- Ties the tipping cylinder's upper pin to the pivot of a mini dumper's hopper.
- Datum: the pivot's centre with the hopper lowered; x forward, z up.
- A pivot tube of 32 mm diameter runs across at the datum.
- The cylinder's pin is at (-336, 0), in two bosses of 32 mm outside diameter. The eye between them is 72 mm wide. The barrel, 70 mm in diameter, comes up close ahead of the eye.
- The hopper's floor is flat as far forward as x = -122, with its underside at z = 42; from there it rises at 40 degrees. A 40 × 40 mm cross beam lies under it, its front face at x = -380.
- The cylinder pushes with up to 39.6 kN, at first 17 degrees above level and rearward.
- The hopper tips forward by 82 degrees. The edge of a chassis plate is then in the way, at (-18, -51) from the pivot.
- 500 a year; mud and spilt soil.

At the start of a lift the push is almost level, so some 38 kN tries to pull the pin away from the pivot. I take that in one straight member and not through the hopper's floor.

It is a channel of 4.76 mm S355, laser-cut and folded, open downward and welded under the flat part of the floor; its front 168 mm stand free. It is 89 mm wide, which leaves 79 mm inside for the 70 mm barrel. The sides are 70 mm deep overall and have 32.3 mm holes for the pivot tube and the bosses. Through the holes about 700 mm² of section remains, so the direct stress is 54 MPa. The pull runs 26 mm below the centroid of that section, and the bending adds about 155 MPa at the lower edge. That makes some 210 MPa with no help from the floor or from the parts welded into the holes, against a yield of 355 MPa.

The rear end, at -380 mm, butts on the cross beam and passes the upward part of the push to it. The lower front corner is cut away. Left square, it would sweep a 54 mm radius about the pivot, exactly where the chassis plate's edge lies.

The model, in CadQuery:

```python
"""Spine. A channel under the floor, from the tipping cylinder's pin to the pivot."""

import cadquery as cq

PLATE = 4.76
BEND = 6  # inside radius of a bend
FORK_W = 89
FLOOR_Z = 42
SPINE_X = (-380, 46)
TIP_HEAD = (-336, 0)
PIVOT_TUBE = (32, 5)
PIN_BOSS = (16.27, 32, 18)  # drilled 41/64 inch; they spread the tipping cylinder's thrust, close beside its eyes

rear, front = SPINE_X

# The side outline, as wide as the channel, with its lower corners rounded
spine = (
    cq.Workplane("XZ")
    .polyline([(rear, -28), (16, -28), (front, -6), (front, FLOOR_Z), (rear, FLOOR_Z)])
    .close()
    .extrude(FORK_W / 2, both=True)
)
for x, z, radius in [(rear, -28, 15), (16, -28, 10), (front, -6, 5)]:
    spine = spine.edges(cq.selectors.NearestToPointSelector((x, 0, z))).fillet(radius)

# The bends along the top, and the hollow between the walls
spine = spine.edges("|X and >Z").fillet(BEND + PLATE)
hollow = (
    cq.Workplane("XY", origin=(rear, 0, -28))
    .box(front - rear, FORK_W - 2 * PLATE, FLOOR_Z - PLATE + 28, centered=(False, True, False))
    .edges("|X and >Z")
    .fillet(BEND)
)
spine = spine.cut(hollow)

# Holes for the pivot tube and the pin bosses
holes = (
    cq.Workplane("XZ")
    .circle((PIVOT_TUBE[0] + 0.3) / 2)
    .moveTo(*TIP_HEAD)
    .circle((PIN_BOSS[1] + 0.3) / 2)
    .extrude(FORK_W, both=True)
)

result = spine.cut(holes)
```
